Design the column that carries a turntable on the lifting platform of a 500 kg warehouse carrier. Heights are from its foot, which sits 2 mm deep in a 180 mm bore of the platform; six M6 screws come up through the platform on a 168 mm circle and reach 12 mm into the foot. A 180 × 225 × 22 mm ball bearing, carrying a gear, sits from 5 to 27 mm. A slewing bearing of 180 mm bore rests at 42 mm, held by eight M6 screws on a 196 mm circle that reach 10 mm down from there. A fixed camera well stands inside, 130 mm across at the foot and 154 mm at 45 mm. The worst load is 5.1 kN down with a tilting moment of 920 N m, and 300 are needed a year.

Two bearings must share one axis around an open centre, so this is a turned piece. S355 hollow bar leaves little to bore out.

The bore is 156 mm, just over the well's 154. With the 180 mm outside that leaves a 12 mm wall, which the foot's M6 threads need: on the 168 mm circle they have 3 mm of steel on either side. The wall itself sees under 4 MPa from 920 N m. The most loaded foot screw sees 4 × 920/(6 × 0.168) = 3.7 kN before the weight is deducted.

The 180 mm seat ends at 27 mm in a 187 mm collar, which locates the ball bearing. Above it a 212 mm flange, 10 mm thick, takes the slewing bearing's eight screws in through threads, as long as the screws reach. A 3 mm spigot of 179.96 mm centres that bearing.

The model, in CadQuery:

```python
"""Spindle."""

import cadquery as cq

HEIGHT = 295
PLATFORM_Z, PLATFORM_T = 180, 20
PLATFORM_TOP = PLATFORM_Z + PLATFORM_T
SPINDLE_Z, SPINDLE_D, SPINDLE_BORE, SPINDLE_PCD = PLATFORM_TOP - 2, 180, 156, 168
CENTRAL_Z = 203
CENTRAL_BEARING_W = 22
PLATE_T_PIN = 4
DISC_T = 12
DISC_TOP = HEIGHT - PLATE_T_PIN
DISC_Z = DISC_TOP - DISC_T
TURN_GEAR_T = 15
TURN_GEAR_Z = DISC_Z - TURN_GEAR_T
SLEW_H = 24
SLEW_IN_PCD = 196
SLEW_BOLTS = 8
SLEW_Z = TURN_GEAR_Z - SLEW_H
PITCH = {3: 0.5, 4: 0.7, 5: 0.8, 6: 1.0, 8: 1.25}


def blind_tap(d, depth, pcd, count):
    """A thread from z = 0 to depth, with three pitches of tap drill behind it."""
    holes = cq.Workplane("XY").polarArray(pcd / 2, 0, 360, count)
    thread = holes.circle(d / 2).extrude(depth)
    drill = (
        cq.Workplane("XY")
        .polarArray(pcd / 2, 0, 360, count)
        .circle((d - PITCH[d]) / 2)
        .extrude(depth + 3 * PITCH[d])
    )
    return thread, drill


SPINDLE_SEAT, SPINDLE_TOP = CENTRAL_Z + CENTRAL_BEARING_W - SPINDLE_Z, SLEW_Z - SPINDLE_Z

# Radii and heights of the turned half section, chamfers included
R_OUT, R_IN, R_SPIGOT = SPINDLE_D / 2, SPINDLE_BORE / 2, (SPINDLE_D - 0.04) / 2
R_SHOULDER, R_FLANGE = 187 / 2, 212 / 2
SPINDLE = [
    (R_IN + 0.5, 0),
    (R_OUT - 1, 0),
    (R_OUT, 1),
    (R_OUT, SPINDLE_SEAT),
    (R_SHOULDER, SPINDLE_SEAT),
    (R_SHOULDER, SPINDLE_TOP - 10),
    (R_FLANGE - 0.5, SPINDLE_TOP - 10),
    (R_FLANGE, SPINDLE_TOP - 9.5),
    (R_FLANGE, SPINDLE_TOP - 0.5),
    (R_FLANGE - 0.5, SPINDLE_TOP),
    (R_SPIGOT, SPINDLE_TOP),
    (R_SPIGOT, SPINDLE_TOP + 2.5),
    (R_SPIGOT - 0.5, SPINDLE_TOP + 3),
    (R_IN + 0.5, SPINDLE_TOP + 3),
    (R_IN, SPINDLE_TOP + 2.5),
    (R_IN, 0.5),
]

thread, drill = blind_tap(6, 14, SPINDLE_PCD, 6)
slew_in = (
    cq.Workplane("XY", origin=(0, 0, SPINDLE_TOP - 10))
    .polarArray(SLEW_IN_PCD / 2, 22.5, 360, SLEW_BOLTS)
    .circle(6 / 2)
    .extrude(10)
)

result = (
    cq.Workplane("XZ")
    .polyline(SPINDLE)
    .close()
    .revolve(360, (0, 0, 0), (0, 1, 0))
    .cut(thread)
    .cut(drill)
    .cut(slew_in)
)
```
